We need a soft, grippy cover for the steel band of an oil filter wrench, so that it holds on an oily shell.

The band is 0.5 mm thick and 25.4 mm wide. Measured from the loop's centre, with 0° toward the handle, its inner face has a radius of 42.7 mm from 180° to 315°. It then follows R45.8 about (-2.2, 2.2) mm. Cover this lower half, and end within 4 mm of 0° and 180°; the rest must stay bare. The band has 2 mm holes at 220°, 270° and 320°, and can be primed.

A can of 82.5 mm must still pass through the open loop. Tight on a 73 mm can, the band pulls with up to 2.26 kN. Cover and band together may be 4 mm thick. Shells reach 80 °C. Quantity: 100,000 a year.

On the smallest can the squeeze is about 2260 / (36.5 × 25.4) = 2.4 MPa, on an oily face. TPU stands oil and wear, and I mould it straight over the primed band.

It is 0.9 mm thick on each face and wraps both edges, so nothing can start to peel there. With the band that makes 2.3 mm, and 2.7 mm at a round bead along one edge. Inside the bead the loop still measures 83.2 mm, so the largest can passes. The two layers join through the band's three holes, which lock the cover lengthwise if the bond weakens.

The band has to be held off the mould's core while the plastic flows. Fourteen pins do that, in two rows, and leave 1.5 mm marks in the inner face. The ends are cut at a slant of 11°, with their middles just above the centre line.

The model, in CadQuery:

```python
"""Sleeve."""

from math import cos, radians, sin
import cadquery as cq

SHEET = 2.5  # shoe, link and handle frame
PLAY = 0.3
BAND_W, BAND_T = 25.4, 0.5
LOOP_R = 42.7  # open; it grips a spin-on filter can of 82.5 mm after about 20 degrees of lever, one of 73 mm after 95
TOE_FLAT = 1.5  # between the shoe's curve and the loop's
LOOP_END = -45  # from here the neck runs out on a wider arc, and then straight at the draw pin
TAPER_AT = 20
EYE_SPLAY, CREASE_R = 14, 4 * BAND_T  # the eye is formed to the teardrop that the pull would make of it
LAP_L, LAP_RUNOUT, LAP_GAP = 11, 2, 0.03  # its lap is flat, in line with the pull and clear of the can, so it doesn't flex
KEYS_AT, KEY_D = (220, 270, 320), 2  # holes through which the sleeve's two layers join
SLEEVE_T, BEAD_D = 0.9, 2.7
SLEEVE_END, SLEEVE_SLANT = 0.5, 11
RESTS_AT, REST_PITCH, REST_D = range(210, 331, 20), 14, 1.5  # marks of the pins that the band lies on in the mould
SHOE_R = 82.5 / 2  # the largest spin-on filter can of the class
SHOE_ARC = 72
SHOE_MID = 107
EAR_H = 10
EAR_R = 6.5
LINK_W = 15.5
DRAW_AT = 25.5
DRAW_D = 7  # stouter than the fulcrum pin, as the eye loads it between the cheeks
EYE_R = (DRAW_D + PLAY) / 2
BEAD_Z = BAND_W / 2 + SLEEVE_T - BEAD_D / 2
LINK_MID = LINK_W / 2 - EAR_R
SHOE_IN = SHOE_R + BAND_T
SHOE_OUT = SHOE_IN + SHEET
SHOE_TOE = SHOE_MID + SHOE_ARC / 2


def polar(radius, angle):
    return cq.Vector(radius * cos(radians(angle)), radius * sin(radians(angle)), 0)


SHOE_C = polar(LOOP_R - SHOE_R, SHOE_TOE) + polar(TOE_FLAT, SHOE_TOE - 90)
FULCRUM = SHOE_C + polar(SHOE_OUT + EAR_H, SHOE_MID)
DRAW = FULCRUM + cq.Vector(DRAW_AT, LINK_MID, 0)
SPLAY = radians(EYE_SPLAY)
LAP_MID = BAND_T + LAP_GAP / 2
EYE_LEG = ((EYE_R + BAND_T + CREASE_R) * cos(SPLAY) - CREASE_R - LAP_MID) / sin(SPLAY)
STRAIGHT = LAP_RUNOUT + LAP_L + (EYE_R + BAND_T + CREASE_R) * sin(SPLAY) + EYE_LEG * cos(SPLAY)
CHORD = DRAW - polar(LOOP_R, LOOP_END)
NECK_R = (CHORD.Length**2 - LAP_MID**2 - STRAIGHT**2) / (2 * (LAP_MID - CHORD.dot(polar(1, LOOP_END))))


def on_arc(radius, angle):
    """The plane that touches an arc: X runs along it, Z outward."""
    return cq.Plane(origin=polar(radius, angle), xDir=polar(1, angle + 90), normal=polar(1, angle))


across = cq.Plane(origin=polar(LOOP_R + BAND_T / 2, LOOP_END), xDir=(0, 0, 1), normal=polar(1, LOOP_END + 90))
slot_h = BAND_T + 2 * SLEEVE_T
profile = (
    cq.Sketch()
    .push([(-SLEEVE_T / 2, 0)])
    .slot(BAND_W + SLEEVE_T - slot_h, slot_h)
    .reset()
    .push([(BEAD_Z, 0)])
    .circle(BEAD_D / 2)
    .reset()
    .rect(BAND_W, BAND_T, mode="s")  # room for the band
    .clean()
)

loop_y, neck_y = -(LOOP_R + BAND_T / 2), -(NECK_R + BAND_T / 2)
loop = cq.Workplane(across).placeSketch(profile).revolve(180, (0, loop_y, 0), (-1, loop_y, 0))
neck = cq.Workplane(across).placeSketch(profile).revolve(TAPER_AT - LOOP_END, (0, neck_y, 0), (1, neck_y, 0))

# slanted ends
keep = (
    cq.Workplane("XZ")
    .transformed(rotate=(-SLEEVE_SLANT, 0, 0))
    .transformed(offset=(0, 0, -SLEEVE_END))
    .rect(4 * LOOP_R, 4 * LOOP_R)
    .extrude(2 * LOOP_R)
)
sleeve = loop.union(neck).intersect(keep)

for angle in RESTS_AT:
    rests = (
        cq.Workplane(on_arc(LOOP_R + BAND_T / 2, angle))
        .rarray(1, REST_PITCH, 1, 2)
        .circle(REST_D / 2)
        .extrude(-BEAD_D)
    )
    sleeve = sleeve.cut(rests)

for angle in KEYS_AT:
    key = cq.Workplane(on_arc(LOOP_R - BAND_T / 2, angle)).circle(KEY_D / 2).extrude(2 * BAND_T)
    sleeve = sleeve.union(key)

result = sleeve
```
